A small tracked robot has an upright plate on each side that ties its frame together and carries a drive motor; 600 a year. With x forward and z up from the wheel axles, these 1.5 mm plates are TIG-welded to it at the tabs: a deck on z = 63.5, notched 9.8 mm long at x = -7.5, 31 and 69.5; a shelf, underside z = 33.5, tab x = 93 to 102; a cross bar at x = 12 to 13.5, tabs z = 30 to 36 and 45 to 52.5; and a rear plate sloping down and back from (-24, 63.5) at 26° to vertical, tab 6 to 26 mm down the slope. The motor, axis (-7, 39.5), has a 7 mm boss and two M3 holes 17 mm apart, on a line that leans back 15° from upright. A wheel carrier inside has M3 threads at (-28, 28), (20, 27) and (20, 36), and brings 74 N rearward at (86, 0), 23 mm outside the plate. The track runs 3 mm outside.

Everything meets this plate, so it should locate its neighbours without a fixture. Laser-cut 1.5 mm stainless 304 does that with tabs and notches alone, and a flat part with plain holes serves either side.

- Three 9.5 mm tabs rise 1.5 mm, flush with the deck's top. The notches for the other plates are 0.3 mm longer than their tabs.
- Reliefs of 1 mm diameter at the deck tabs' roots and the shelf notch's corners let those plates seat fully.
- The motor's boss sits in a 7.2 mm hole, and the M3 screws pass 3.4 mm holes. Low button heads, 1.65 mm high, stay clear of the track 3 mm away.
- Material follows the load: a top rail, a leaning rear post, a front cheek, and a diagonal strut about 7 mm wide that rises forward from the carrier's front screws to the rail.

Two lugs with 3 mm holes at the front are spare fixing points.

The model, in CadQuery:

```python
"""Side frame, drawn flat: x is forward, y is the height above the wheel axles (the brief's z), and z runs through the sheet."""

from math import atan2, cos, degrees, dist, radians, sin
import cadquery as cq

RIGHT, LEFT = -1, 1
SIDES = (RIGHT, LEFT)
SHEET = 1.5  # frame plates
M3_CLEAR = 3.4
SMALL = 3  # holes and slots for the owner's fittings
TAB_PLAY = 0.3  # a notch is this much longer than its tab
RELIEF_D = 1  # in the side frames' inside corners, so that the other plates seat
SPROCKET = (-7, 39.5)
DECK_TOP = 65
RAIL_TOP = DECK_TOP - SHEET
DECK_FRONT = 90.5
DECK_TABS, DECK_TAB_L = (-7.5, 31, 69.5), 9.5
POST_TOP_X, POST_L, LEAN = -24, 34, 26  # the leaning rear edge
REAR_TAB = (6, 26)  # measured down that edge
SHELF_Z = 33.5
SHELF_TAB = (93, 102)
BAR_X, BAR_Z, BAR_H = 12, 45, 7.5
TIE_BAR_Z = 30
KNEE_TAB = 6
CARRIER_BOLTS = ((-28, 28), (20, 27), (20, 36))
MOTOR_BOSS_D = 7
MOTOR_SCREW_R = 8.5
MOTOR_TURN = 195  # leans the line of the motor's two screws back 15 degrees from upright


def outline(corners):
    """A flat shape through corners (x, y), or (x, y, radius) where they are rounded."""
    points = [c[:2] for c in corners]
    shape = cq.Sketch().polygon(points + points[:1])
    for x, y, r in (c for c in corners if len(c) == 3):
        shape = shape.reset().vertices(cq.selectors.NearestToPointSelector((x, y, 0))).fillet(r)
    return cq.Workplane("XY").placeSketch(shape.reset())


def slot(a, b, width=SMALL):
    """A slot between the centres of its ends."""
    angle = degrees(atan2(b[1] - a[1], b[0] - a[0]))
    middle = ((a[0] + b[0]) / 2, (a[1] + b[1]) / 2)
    return cq.Workplane("XY").pushPoints([middle]).slot2D(dist(a, b) + width, width, angle)


def down_post(run, inward=0):
    """A point on the side frame's leaning rear edge, or inside it."""
    lean = radians(LEAN)
    return POST_TOP_X - run * sin(lean) + inward * cos(lean), RAIL_TOP - run * cos(lean) - inward * sin(lean)


SIDE_EDGE = [(*down_post(POST_L), 1), (-31.5, 23.5, 4), (-24, 23.5, 4), (-20, 25, 4), (13, 25, 3), (16, 22, 3), (25, 22, 4), (25, 34.5, 4), (69, 54.3, 4), (79, 54.3, 2), (82, 52, 2),
             (82.5, 46, 2), (90.5, SHELF_Z, 0.8), (104, SHELF_Z, 0.8), (104, 41), (102.7, 48), (102.7, 53.5, 2), (98, 58), (93, 60.3), (DECK_FRONT, RAIL_TOP), down_post(0)]
SIDE_LUGS, LUG_R = ((96.8, 58.5), (103.8, 43.5)), 4
SIDE_HOLE = (10, 58.7)
SIDE_WINDOWS = ([(BAR_X + SHEET, 42, 2), (23, 41.3, 5), (55.5, 56, 1), (16, 56, 2), (BAR_X + SHEET, 53.5)], [(86, 49.3, 0.8), (98.4, 43.6, 0.8), (98.4, 54.2, 0.8)])
SIDE_SLOTS = (((58, 58.7), (81, 58.7), SMALL), (down_post(9.5, 5.7), down_post(25, 5.7), SMALL), ((-15.5, 54.5), (1, 54.5), 4))

flat = cq.Workplane("XY")

frame = outline(SIDE_EDGE).extrude(SHEET)
for lug in SIDE_LUGS:
    frame = frame.union(flat.pushPoints([lug]).circle(LUG_R).extrude(SHEET))
frame = frame.union(flat.pushPoints([(x, RAIL_TOP) for x in DECK_TABS]).rect(DECK_TAB_L, 2 * SHEET).extrude(SHEET))
for corners in SIDE_WINDOWS:
    frame = frame.cut(outline(corners).extrude(SHEET))
for sizes in SIDE_SLOTS:
    frame = frame.cut(slot(*sizes).extrude(SHEET))
frame = frame.cut(flat.pushPoints([*SIDE_LUGS, SIDE_HOLE]).circle(SMALL / 2).extrude(SHEET))

# notches for the rear plate, the shelf and the cross bar
frame = (
    frame
    .cut(flat.transformed(rotate=(0, 0, -LEAN), offset=(*down_post(sum(REAR_TAB) / 2), 0))
         .rect(2 * SHEET, REAR_TAB[1] - REAR_TAB[0] + TAB_PLAY).extrude(SHEET))
    .cut(flat.pushPoints([(sum(SHELF_TAB) / 2, SHELF_Z)])
         .rect(SHELF_TAB[1] - SHELF_TAB[0] + TAB_PLAY, 2 * SHEET).extrude(SHEET))
    .cut(flat.pushPoints([(BAR_X + SHEET, BAR_Z + BAR_H / 2)])
         .rect(2 * SHEET, BAR_H + TAB_PLAY).extrude(SHEET))
    .cut(flat.pushPoints([(BAR_X + SHEET / 2, TIE_BAR_Z + KNEE_TAB / 2)])
         .rect(SHEET + TAB_PLAY / 2, KNEE_TAB + TAB_PLAY).extrude(SHEET))
)
reliefs = [(x + end * (DECK_TAB_L + RELIEF_D) / 2, RAIL_TOP) for x in DECK_TABS for end in SIDES]
reliefs += [(x, SHELF_Z + SHEET) for x in SHELF_TAB]
frame = frame.cut(flat.pushPoints(reliefs).circle(RELIEF_D / 2).extrude(SHEET))

# seat of the 25GA gearbox
seat = flat.transformed(rotate=(0, 0, MOTOR_TURN), offset=(*SPROCKET, 0))
frame = (
    frame
    .cut(seat.circle(MOTOR_BOSS_D / 2 + 0.1).extrude(SHEET))
    .cut(seat.pushPoints([(0, -MOTOR_SCREW_R), (0, MOTOR_SCREW_R)]).circle(M3_CLEAR / 2).extrude(SHEET))
    .cut(flat.pushPoints(CARRIER_BOLTS).circle(M3_CLEAR / 2).extrude(SHEET))
)

result = frame
```
